- Outer wall of a low lifting arm that carries a roll cage; it stiffens the deck's edge and closes the linkage off from hands.
- Datum: x forward from the tower's rear face, z up from the floor, arm raised.
- Deck: underside at z 276, x -1,200 to -6. A parallel web lies 58 mm further in; a spacer with an M10 thread reaches out from it at x -580, z 224. At the tip an 8 mm cross plate, x -1,200 to -1,192 and z 226 to 276, is welded to the wall's inner face and holds that end.
- Linkage pivots to be drilled and reamed from outside after welding, 20 mm: x -80, z 240 and x -885, z 190.
- A fixed guard stands 5 mm outside, x -145 to 12, top at z 192. The arm rises 5 mm more, and no gap may open above the guard.
- The arm sinks 90 mm and must stay off the floor.
- Load: about 1.2 kN from the cage on this edge.
- 100 a year, left and right.

The wall is one laser-cut plate, 8 mm S355 and 1,194 long, welded under the deck's edge. Its lower edge does the detailed work.

Near the tower it drops to z 180. With the arm 5 mm higher it still laps the guard by 7 mm. From x -170 back it runs at z 198, and behind x -865 it steps up to z 214, which is 24 mm above the rear pivot, so drill and reamer pass underneath. For the front pivot a 40 mm hole lets the tools through; a plug closes it later.

An 11 mm hole takes the screw into the spacer, which holds the long wall halfway along. Even if 1.2 kN landed midway between spacer and tip, the moment would be 1.2 x 620/4 = 186 N m. The 62 mm high section alone, 5,125 mm³, then sees 36 MPa.

The plate has no handed features, so it fits both sides.

The part in FreeCAD (millimetres):

```python
"""Arm side."""

import FreeCAD as App
import Part
from FreeCAD import Vector

ARM_TIP = -1200
ARM_ROOT = -6
ARM_BOTTOM, TIP_BOTTOM = 198, 214
ARM_STEP = -865
ARM_APRON, ARM_ACCESS = (-150, 180), 40  # the sides stay lapped behind the guards; a plugged hole lets tools reach the cranks' pivots
ARM_DECK = 276
WEB = 8
STAY_AT = (-580, 224)
CRANK_AT = (-80, 240)
CLEAR = {3: 3.4, 4: 4.5, 5: 5.5, 6: 6.6, 8: 9, 10: 11, 12: 13.5}  # clearance holes


def slab(y, corners, thickness):
    """A polygon in x and z, extruded from y toward -y; a corner (u, v, r) is rounded."""
    points = [Vector(c[0], y, c[1]) for c in corners]
    shape = Part.Face(Part.makePolygon(points + points[:1])).extrude(Vector(0, -thickness, 0))
    for u, v, radius in (c for c in corners if len(c) > 2):
        middle = Vector(u, y - thickness / 2, v)
        edges = [e for e in shape.Edges if e.CenterOfMass.distanceToPoint(middle) < 0.01]
        shape = shape.makeFillet(radius, edges)
    return shape


def hole(y, point, diameter, depth):
    return Part.makeCylinder(diameter / 2, depth, Vector(point[0], y, point[1]), Vector(0, -1, 0))


face = WEB / 2
apron, low = ARM_APRON
part = slab(face, [(ARM_ROOT, low, 4), (ARM_ROOT, ARM_DECK), (ARM_TIP, ARM_DECK), (ARM_TIP, TIP_BOTTOM + 12), (ARM_TIP + 22, TIP_BOTTOM), (ARM_STEP, TIP_BOTTOM, 4), (ARM_STEP, ARM_BOTTOM, 4), (apron - 20, ARM_BOTTOM, 10), (apron, low, 10)], WEB)
part = part.cut(hole(face, CRANK_AT, ARM_ACCESS, WEB))
part = part.cut(hole(face, STAY_AT, CLEAR[10], WEB))

result = part
Part.show(result)
```
